The thumb of a prosthetic hand swings across the palm and also flexes. This part links the two joints; 150 a year.

Put the origin at the middle of the swing axle, which lies along z. The flexion axle lies along y, through x = 26, z = -19. On both axles two stainless cones drive the part, each with a hexagon 8 mm across flats that spans 5.85 to 7.2 mm from the axle's middle. An 8 mm disc spring and screw head press on each cone's end, and must never press on this part instead.

Each axle runs in a gear housing whose bearings span 11.2 mm. The housing is 11 mm wide there, and its nose is chamfered 1.4 mm along both sides, which clears a fork's round inner corners. The first housing's nose, 11.4 mm from its axle in x, ends the swing. The second reaches 7.2 mm toward the first axle, and its nose ends the thumb's opening. Each joint can see 3 N m before its clutch slips. Damp, under rubber covers.

Two housings at right angles ask for two forks set crosswise, back to back. With 3 N m on thin cheeks, the part is milled from 7075-T6, its hexagons are broached, and it is anodised.

Each fork is 11.4 mm wide inside, 0.1 mm clear of the bearings a side, and 16.8 mm outside, which leaves 2.7 mm cheeks. The first fork's floor lies at x = 11.4, so it lands on the housing's nose as the swing's stop. The second's floor is at x = 17.8, 8.2 mm from its axle and 1 mm clear of that housing. The solid bridge between them is 6.4 mm thick.

The hexagon holes are 8.03 mm across flats. Outside each is a 9.4 mm round recess, just wider than the hexagon's corners, so a cone drops in easily. Its floor lies at 6.9 mm, and the cone stands 0.3 mm proud of it, so the spring always bears on the cone. The cheeks narrow toward the swing axle.

The model, in CadQuery:

```python
"""Metacarpal. Two forks at right angles, one on each of the thumb's axles."""

import math
import cadquery as cq

HOUSING_NOSE = 11.4
HEX_HOLE = 8.03
HEX_SPAN = (5.85, 7.2)
HEX_RECESS = 9.4
RECESS_FLOOR = HEX_SPAN[1] - 0.3  # a cone stands proud of it, so that the disc spring presses the cone and never the fork's cheek
FORK_IN, FORK_OUT, FORK_FLOOR = 5.7, 8.4, HOUSING_NOSE  # fully open, a fork's floor lies on the housing's nose
METACARPAL, METACARPAL_REACH, BRIDGE, CHEEK_TAPER, LUG_R = 26, 19, 17.8, 13.2, 6


def outline(corners, plane="XY"):
    """A closed wire through corners (u, v) or (u, v, radius)."""
    points, runs = [cq.Vector(*c[:2]) for c in corners], []
    for k, (corner, p) in enumerate(zip(corners, points)):
        if len(corner) < 3:
            runs.append([p])
            continue
        a, b = (points[k - 1] - p).normalized(), (points[(k + 1) % len(points)] - p).normalized()
        half = a.getAngle(b) / 2
        back = corner[2] / math.tan(half)
        runs.append([p + a * back, p + (a + b).normalized() * (corner[2] / math.sin(half) - corner[2]), p + b * back])
    wire = cq.Workplane(plane).moveTo(runs[0][0].x, runs[0][0].y)
    for k, run in enumerate(runs):
        if k > 0:
            wire = wire.lineTo(run[0].x, run[0].y)
        if len(run) == 3:
            wire = wire.threePointArc(run[1].toTuple()[:2], run[2].toTuple()[:2])
    return wire.close()


def fork_gap(rear):
    """The room for a drive housing between two cheeks, drawn in x and z."""
    return outline([(rear, -FORK_IN), (FORK_FLOOR, -FORK_IN, 1.6), (FORK_FLOOR, FORK_IN, 1.6), (rear, FORK_IN)], "XZ")


def axle_seats(plane="XY"):
    """The hexagon through a fork, and in each cheek a recess that leads a cone's corners in and takes its spring and screw head."""
    seats = cq.Workplane(plane).polygon(6, 2 * HEX_HOLE / math.sqrt(3)).extrude(FORK_OUT, both=True)
    for way in (1, -1):
        seats = seats.union(cq.Workplane(plane).workplane(offset=way * RECESS_FLOOR).circle(HEX_RECESS / 2).extrude(way * 2))
    return seats


THUMB_AXLE = cq.Plane((METACARPAL, 0, -METACARPAL_REACH), (0, 0, 1), (0, 1, 0))

metacarpal = (
    outline([(-LUG_R, -FORK_OUT), (CHEEK_TAPER - 2, -FORK_OUT, 4.2), (METACARPAL - 4.2, -METACARPAL_REACH - 4.2), (METACARPAL + 4.2, 4.2 - METACARPAL_REACH), (BRIDGE, 2, 4),
             (BRIDGE, FORK_OUT, 2), (-LUG_R, FORK_OUT)], "XZ")
    .extrude(FORK_OUT, both=True)
    .union(cq.Workplane(THUMB_AXLE).circle(LUG_R).extrude(FORK_OUT, both=True))
    .intersect(
        outline([(-LUG_R, -LUG_R + 0.3, 5.5), (CHEEK_TAPER, -FORK_OUT), (40, -FORK_OUT), (40, FORK_OUT), (CHEEK_TAPER, FORK_OUT), (-LUG_R, LUG_R - 0.3, 5.5)])
        .extrude(30, both=True)
    )
    .cut(fork_gap(-10).extrude(12, both=True))
    .cut(outline([(40, -FORK_IN), (40, FORK_IN), (BRIDGE, FORK_IN, 2.1), (BRIDGE, -FORK_IN, 2.1)]).extrude(30, both=True))
    .cut(axle_seats())
    .cut(axle_seats(THUMB_AXLE))
)

result = metacarpal
```
